Inside a cabinet, a sheet-metal shelf with a full water tank is held along one side by a wall; this part carries its free edge, about 15 N, from the front panel to the back panel. Taking x from the cabinet's centre, y from its front face and z from the bench, the panels' inner faces lie at y 1 and y 604, and each sends a 4.2 mm tapping screw through at x 230, z 273. The shelf's underside is at z 286, its edge at x 240, and two more such screws come down through it at x 230, y 170 and 410. The front panel's side flange limits the room at x 245.5. The air can be damp, and 2,000 are needed a year.

Over a span of 603 mm stiffness decides, not strength. A flat strip 22 mm wide and 1.5 mm thick would sag about 50 mm under 15 N. Bent to an angle with a 24 mm web, the same sheet sags about 0.1 mm.

So I laser-cut the rail from 1.5 mm galvanised sheet, which needs no paint in damp air, and bend it three times: one long web and a tab at each end. The top flange is 22 mm wide, from x 221 to 243, with the shelf lying on it. The tabs hang down 24 mm against the two panels.

All the screws cut their own thread in 3.2 mm pilot holes, one in each tab and two in the flange, so there are no nuts to hold in a closed cabinet. The web stops 4.5 mm short of each end face, and the tabs stop 4.5 mm short of the web's outer face, so that the bends don't meet in the corners.

CAD program (FreeCAD, mm):

```python
"""Shelf rail."""

import FreeCAD as App
import Part
from FreeCAD import Vector

DEPTH = 605
SKIN, BASE_T, FRAME_T = 1, 1.5, 2
PILOT = 3.2  # for the 4.2 tapping screws
SHELF = 288
RAIL_X, RAIL_TOP, RAIL_DROP = (221, 243), SHELF - FRAME_T, 24  # carries the shelf's free edge from front panel to back panel
RAIL_END, SHELF_SCREWS = (RAIL_X[0] + 9, RAIL_TOP - 13), [(RAIL_X[0] + 9, y) for y in (170, 410)]
X, Y, Z = Vector(1, 0, 0), Vector(0, 1, 0), Vector(0, 0, 1)


def prism(corners, way):
    """Extrudes a section through corners (x, y, z) and rounded corners (x, y, z, radius)."""
    points = [Vector(*c[:3]) for c in corners]
    solid = Part.Face(Part.makePolygon(points + points[:1])).extrude(way)
    for x, y, z, radius in (c for c in corners if len(c) > 3):
        middle = Vector(x, y, z) + way * 0.5
        solid = solid.makeFillet(radius, [e for e in solid.Edges if e.CenterOfMass.distanceToPoint(middle) < 0.001])
    return solid


def rods(d, length, way, places):
    return [Part.makeCylinder(d / 2, length, Vector(*p), way) for p in places]


(left, right), low, front, back = RAIL_X, RAIL_TOP - RAIL_DROP, SKIN, DEPTH - SKIN
under = RAIL_TOP - BASE_T
inner, outer = BASE_T, 2 * BASE_T  # bend radii

start, end = front + 3 * BASE_T, back - 3 * BASE_T
rail = prism([
    (right, start, low),
    (right, start, RAIL_TOP, outer),
    (left, start, RAIL_TOP),
    (left, start, under),
    (right - BASE_T, start, under, inner),
    (right - BASE_T, start, low),
], Y * (end - start))
flanges = prism([
    (left, back, low),
    (left, back, RAIL_TOP, outer),
    (left, front, RAIL_TOP, outer),
    (left, front, low),
    (left, front + BASE_T, low),
    (left, front + BASE_T, under, inner),
    (left, back - BASE_T, under, inner),
    (left, back - BASE_T, low),
], X * (right - 3 * BASE_T - left))
rail = rail.fuse(flanges).removeSplitter()

holes = rods(PILOT, DEPTH, Y, [(RAIL_END[0], 0, RAIL_END[1])])
holes += rods(PILOT, BASE_T, -Z, [(*p, RAIL_TOP) for p in SHELF_SCREWS])
for hole in holes:
    rail = rail.cut(hole)

result = rail
Part.show(result)
```
